Close the back of a router's guard with a window, please. Take x from the machine's middle and z from the deck's surface.

Two aluminium posts, 20 mm wide, have their outer sides at x = -375 and 375. A bar of the same section joins them, with its centre at z = 417. All have slots for M4 nuts on their centre lines. A roof pane starts at z = 427. There is no bar along the bottom: the deck's rear edge ends the opening. It is flush with the posts, but between x = -194 and 194 it lies 4 mm further in and 2 mm lower. Dust and chips must not get out there, and the wall below the deck is free for at least 15 mm.

The only load is a hand pressing from outside. The boards inside are sensitive to static, and the room is at 15 to 35 °C. The quantity is 40 a year.

With no bar below, the pane itself has to close the gap. It hangs 10 mm past the deck's surface, outside the deck's edge, and a hand pressing on it pushes it against that edge. In the middle the pane alone leaves a 4 mm slit behind 8 mm of overlap. That is open from above, and chips swept over the deck's edge fall through it. So a strip of soft foam, 4 mm thick, 8 mm high and 400 mm long, fills the slit, glued both to the part of the deck's edge that lies further in, flush with its top, and to the pane. The slit is 388 mm long; the strip's ends reach 6 mm further on either side, under the deck's outer parts, which are 2 mm sheet with the same 4 mm free below. That leaves no hole at the corners. The strip is cut from double-sided foam tape and fitted with the pane; like the screws, it isn't drawn in the program. Taking the pane off tears it, and a new one goes on. A thicker strip would push the pane's free lower edge out and open slits on either side of itself. Whether dust still passes is to be tested.

It is a plain rectangle of antistatic polycarbonate, 748 x 436 x 3 mm, with 3 mm corners, routed under its film. Sides and top stay 1 mm inside the frame, clear of the roof pane.

Three screws in each post and two in the top bar hold it. The lowest pair sits 45 mm above the deck. The holes are 5 mm for M4 screws: over 730 mm and 20 degrees the pane outgrows the aluminium by about 0.6 mm, and the holes give 1 mm.

CAD program (FreeCAD, mm):

```python
"""Rear pane, drawn flat: x is from the machine's middle, y is the height above the floor, and the deck's surface is at y = 960."""

import FreeCAD as App
import Part
from FreeCAD import Vector

WIDTH = 750
SIDE = WIDTH / 2
DECK = 960
SLIM = 20
PANE_T = 3
ROOF = 1387
SILL_TOP, GUARD_X = DECK + SLIM, SIDE - SLIM / 2
PANE_HOLE = 5  # lets the panes grow with heat under their M4 screws
PANE_POST_ZS = (1105, 1225, 1345)
PANE_CROSS_XS = (-330, -110, 110, 330)
BOTH = (-1, 1)


def on_top(points, z):
    return [Vector(x, y, z) for x, y in points]


def slab(xs, ys, zs, radius):
    """A plate or pocket with rounded upright corners."""
    box = Part.makeBox(xs[1] - xs[0], ys[1] - ys[0], zs[1] - zs[0], Vector(xs[0], ys[0], zs[0]))
    upright = [e for e in box.Edges if abs(e.CenterOfMass.z - sum(zs) / 2) < 1e-6]
    return box.makeFillet(radius, upright)


def drill(shape, places, d, depth):
    return shape.cut([Part.makeCylinder(d / 2, depth, p, Vector(0, 0, -1)) for p in places])


def about(half, middle=0):
    return middle - half, middle + half


REAR_PANE_SCREWS = [*[(s * GUARD_X, z) for s in BOTH for z in (SILL_TOP + 25, *PANE_POST_ZS[1:])], *[(x, ROOF - SLIM / 2) for x in PANE_CROSS_XS[1:3]]]


def make_rear_pane():
    pane = slab(about(SIDE - 1), (DECK - 10, ROOF - 1), (0, PANE_T), 3)  # a foam strip, 400 x 8 x 4, seals its lower edge to the deck's
    return drill(pane, on_top(REAR_PANE_SCREWS, PANE_T), PANE_HOLE, PANE_T)


result = make_rear_pane()
Part.show(result)
```
